On each crank of a reducer, two roller cages run on eccentrics and need something hard to guide them at their outer ends. Six places per reducer, 18,000 a year.

From the inner face of a tapered bearing's cone, the cage's end is 1.0 mm away. The eccentric's end face can be ground to suit the part, which is clamped between it and the cone. The journal there is 17 across with a 0.5 root radius.

The cage is 33 across outside and runs 1.5 mm off the journal's axis. So does the disc round it, whose bore is 36. During assembly the disc must not slip off the crank, and nothing else is there to hold it.

Everything runs in grease at 600 rpm.

A flat ring does both jobs. It is blanked from hardened spring steel strip in a compound die, tumbled, and ground on both faces, so the cage rubs on something hard and smooth and no heat treatment follows.

The outside is 36. The cage's rim reaches 16.5 + 1.5 = 18 mm from the journal's axis, exactly the ring's edge, so the cage is backed all round. The disc's bore is also 36 but stands 1.5 off centre; on one side the ring overlaps the disc by that much and keeps it on the crank.

The bore of 18.2 leaves 0.6 beside the journal, enough for its 0.5 root radius. At 0.8 thick, 0.2 remains to the cage's end.

The model, in CadQuery:

```python
"""Cage washer."""

import cadquery as cq

WASHER_OD, WASHER_BORE, WASHER_T = 36, 18.2, 0.8  # clears the journal's root radius, and keeps the discs on the cranks until they are in the case

washer = cq.Workplane("XY").circle(WASHER_OD / 2).circle(WASHER_BORE / 2).extrude(WASHER_T)

result = washer
```
